In a voltage stabiliser, five heavy leads run sideways from a transformer's terminal board to a column of thyristor modules. This part stands upright at the board's end and holds each lead level with its module, so that none sags onto another. Heights are in mm from its fixing screw.
- One M4 screw fixes it to the front of the board, which is 24 high there, centred on the screw. The part must not turn about that screw.
- The leads cross it at 76.5, 49.5 and 22.5 above, and at 31.5 and 58.5 below. Each is up to 6 thick and is held by a cable tie.
- The board is free for 10 to either side of the screw.
- A lead is up to 224 long with 6 mm² of copper, about 18 g with its insulation. Set down hard, at three times its weight, it pulls with 0.5 N.
- The leads carry up to 284 V, and the coils nearby may reach 120 °C.
- One per unit, 3,000 a year.

The forces are tiny, so position and insulation decide this part. I rout it from 5 mm GPO-3, a laminate that stands the heat of the coils and needs no tool at 3,000 a year. Holes, groove and outline are all cut from the back.

It is a strip 158 x 16 mm. With a single screw it could swing, so a groove 24.2 wide and 2 deep fits over the 24 mm board. The play of 0.2 over a width of 16 lets the far end, 88 from the screw, move by about 88 x 0.2 / 16 = 1.1 mm. Under the screw's head 3 mm of laminate remain.

Each lead has a pair of 4 mm holes, 11 apart. Their inner edges are 7 apart, so a tie passes on both sides of a 6 mm lead and draws it flat onto the strip. The outermost holes keep 4 mm of material to the strip's ends.

CAD program (build123d, mm):

```python
"""Lead support. Straddles the tap board's end; each tap's lead is tied to it, level with its module. Origin: middle of its back, 9 above the fixing screw; x points up, z to the front."""

from build123d import *

SIDES = (-1, 1)
CLEAR = {3: 3.4, 4: 4.5, 5: 5.5, 6: 6.6}
CORNER_R = 3
CORE_Z = 104
TAP_BOARD = (200, 24, 5)
SUPPORT_W, SUPPORT_L, SUPPORT_GROOVE, SUPPORT_HOLE, SUPPORT_TIE = 16, 158, (TAP_BOARD[1] + 0.2, 2), 4, 11
SINK_Z = 113
MODULES = 6
MODULE_PITCH = 27
ON = (Align.CENTER, Align.CENTER, Align.MIN)
CUT = Mode.SUBTRACT
MODULES_Z = [SINK_Z + ((MODULES - 1) / 2 - k) * MODULE_PITCH for k in range(MODULES)]  # three input, then three output switches
FED_MODULES = (0, 1, 4, 5, 2)  # where the leads of taps 1 to 5 end
SUPPORT_SEAT = CORE_Z - SINK_Z
SUPPORT_HOLES = sorted(MODULES_Z[k] - SINK_Z + s * SUPPORT_TIE / 2 for k in FED_MODULES for s in SIDES)

with BuildPart() as support:
    with BuildSketch():
        RectangleRounded(SUPPORT_L, SUPPORT_W, CORNER_R)
        with Locations((SUPPORT_SEAT, 0)):
            Circle(CLEAR[4] / 2, mode=CUT)
        with Locations(*[(x, 0) for x in SUPPORT_HOLES]):
            Circle(SUPPORT_HOLE / 2, mode=CUT)
    extrude(amount=TAP_BOARD[2])
    with Locations((SUPPORT_SEAT, 0)):
        Box(SUPPORT_GROOVE[0], SUPPORT_W, SUPPORT_GROOVE[1], align=ON, mode=CUT)

result = support.part
```
